Design the piece that joins twelve stator coils into three phases in star, and passes them to three leads. It lies across the rear end of a servo motor's winding and is potted with it.

Datum: the motor axis, with a stator tooth at 0°, seen from the shaft end.
- Coil ends: 24 wires of 0.41 mm, standing parallel to the axis at 15.73 mm radius, 7.5° to each side of every tooth; the teeth are 30° apart.
- Support: the flat end of the insulator's ring, on the board's shaft side, between radii of 10.65 and 11.35 mm. Three tabs stand on it, 2 mm wide and 1 mm high, at 0°, 150° and 240°.
- Leads: 0.24 mm2 conductors at 14.8 mm radius, at -30°, -15° and -2°.
- Circuit: four coils in series in each phase, for a rotor with 10 poles.
- Room: diameters from 21.2 to 33.6 mm.

It carries 1.8 A, with 5.7 A peaks, at 200 V and winding heat of about 115 °C. Quantity: 30,000 a year.

Soldered joints for 24 wires, in a fixed pattern, call for an etched board. A high-Tg grade of FR4 stands the winding's heat.

The ring is 32.4 mm outside and 21.6 mm inside, within the room given. Its laminate is 1 mm thick, so it lies flush with the tabs. The copper stands 0.07 mm proud of each face, but its tracks keep outside 12.1 mm radius, so the insulator's ring meets bare laminate.

Threading 24 wires through closed holes at once would be slow. The rim has 1.4 mm half holes instead, at the same angles as the wires, and each wire is folded in from outside and soldered. The half holes reach in to 15.5 mm radius, so a wire at 15.73 mm lies at their floor.

Three notches, 2.2 mm wide, give the tabs 0.1 mm of play at each side. The tabs are unevenly spaced, so the board fits only one way. The leads have 0.9 mm holes; two of them lie midway between half holes.

A bare board would join no coils. Tracks in 70 µm copper on both faces, 0.5 mm wide and at least 0.4 mm apart, put each phase's four coils in series, join the phases at the star point and take their other ends to the three lead holes. At 1.8 A such a track warms by about 5 K.

With 10 poles, neighbouring coils are 5 x 30 = 150° apart electrically, and opposite ones 180°. So one phase takes the coils at 0°, 30°, 180° and 210°, and the tracks reverse those at 30° and 180°; joined all the same way round, the four would cancel out. The other two phases repeat this 120° and 240° further on.

Each phase has a long link between its opposite pairs of coils, and each of these three links crosses the other two. Two faces alone would leave two of them crossing on one face. So three plated holes, at 60°, 180° and 270°, take tracks from face to face. They have the size and radius of the lead holes, and lie midway between half holes. With 25 µm of plating, each has twice a track's section.

The lead holes at -2°, -15° and -30° serve the phases with the coils at 0°, 240° and 120°. Fed in that order, they turn the shaft anticlockwise, seen from the shaft end.

The model, in CadQuery:

```python
"""Wiring board. It lies on the end of the rear insulator's ring, with the tabs in its notches; then each coil end is folded from outside into a plated half hole in its rim, and soldered. z points to the shaft end, so the insulator meets the face at z = 1."""

from math import cos, radians, sin
import cadquery as cq

SLOTS = 12
HALF_SLOT = 180 / SLOTS
SLOT_TOP = 11.4
END_ANGLE = 7.5
TAB_W, TAB_PLAY, TAB_ANGLES = 2, 0.1, (0, 120, 210)  # counted clockwise; unevenly spaced, so that the wiring board fits one way
WIRING_D, WIRING_BORE, WIRING_T, RIM_HOLE, LEAD_HOLE = 32.4, 21.6, 1, 1.4, 0.9
LEAD_R = 14.8
LEAD_ANGLES = (-30, -15, -2)
CROSSING_ANGLES = (60, 180, 270)  # plated holes that take a track to the other face, for the phases' long links cross each other
COPPER_T, TRACK_W, TRACK_END, RIM_LAND, LEAD_LAND = 0.07, 0.5, 15.4, 1.8, 1.4
INNER, OUTER = 12.4, 13.4  # radii of the tracks

# Each track has its radius, then the angles at which it runs out to a half hole or a hole
FRONT_TRACKS = [*[(OUTER, a, a + 30) for a in (-7.5, 67.5, 127.5, 187.5, 232.5, 292.5)],  # between neighbouring coils
                (INNER, 60, 172.5), (INNER, 180, 270), (INNER, 277.5, 412.5)]  # long links
REAR_TRACKS = [(INNER, 82.5, 112.5, 202.5),  # star point
               (OUTER, -2, 7.5), (INNER, 247.5, 345), (OUTER, 330, 337.5),  # to the leads
               (OUTER, 37.5, 60), (OUTER, 142.5, 180), (OUTER, 270, 307.5)]  # the long links' other ends


def polar(r, angle):
    return r * cos(radians(angle)), r * sin(radians(angle))


BOARD_LEADS = [polar(LEAD_R, a) for a in LEAD_ANGLES]
CROSSINGS = [polar(LEAD_R, a) for a in CROSSING_ANGLES]
COIL_END_ANGLES = [2 * HALF_SLOT * k + side * END_ANGLE for k in range(SLOTS) for side in (-1, 1)]
COIL_ENDS = [polar(WIRING_D / 2, a) for a in COIL_END_ANGLES]


def wiring_board_blank():
    blank = (
        cq.Workplane("XY", origin=(0, 0, -COPPER_T))
        .circle(WIRING_D / 2)
        .circle(WIRING_BORE / 2)
        .extrude(WIRING_T + 2 * COPPER_T)  # laminate, with copper on both faces
    )
    notch = (
        cq.Workplane("XY")
        .box(SLOT_TOP + 0.4, TAB_W + 2 * TAB_PLAY, 4 * WIRING_T, centered=(False, True, True))
        .edges("|Z")
        .fillet(0.5)
    )
    for a in TAB_ANGLES:
        blank = blank.cut(notch.rotate((0, 0, 0), (0, 0, 1), -a))
    return blank


def etched(tracks, z, depth):
    """What is etched off the copper of one face: all but the tracks and the lands."""
    face = cq.Workplane("XY", origin=(0, 0, z))
    s = (
        face.circle(WIRING_D / 2 + 1).extrude(depth)
        .cut(face.pushPoints(COIL_ENDS).circle(RIM_LAND / 2).extrude(depth))
        .cut(face.pushPoints(BOARD_LEADS + CROSSINGS).circle(LEAD_LAND / 2).extrude(depth))
    )
    for r, *angles in tracks:
        start, end = angles[0], angles[-1]
        middle = (start + end) / 2
        inside, outside = r - TRACK_W / 2, r + TRACK_W / 2
        s = s.cut(
            face.moveTo(*polar(inside, start))
            .lineTo(*polar(outside, start))
            .threePointArc(polar(outside, middle), polar(outside, end))
            .lineTo(*polar(inside, end))
            .threePointArc(polar(inside, middle), polar(inside, start))
            .close()
            .extrude(depth)
        )
        for a in angles:
            s = s.cut(
                cq.Workplane("XY", origin=(0, 0, z))
                .transformed(rotate=(0, 0, a))
                .moveTo((r - 0.2 + TRACK_END) / 2, 0)
                .rect(TRACK_END - r + 0.2, TRACK_W)
                .extrude(depth)
            )
    return s


def holes(points, diameter):
    return cq.Workplane("XY").pushPoints(points).circle(diameter / 2).extrude(2 * WIRING_T, both=True)


result = (
    wiring_board_blank()
    .cut(etched(FRONT_TRACKS, WIRING_T, 2 * COPPER_T))
    .cut(etched(REAR_TRACKS, 0, -2 * COPPER_T))
    .cut(holes(COIL_ENDS, RIM_HOLE))
    .cut(holes(BOARD_LEADS + CROSSINGS, LEAD_HOLE))
)
```
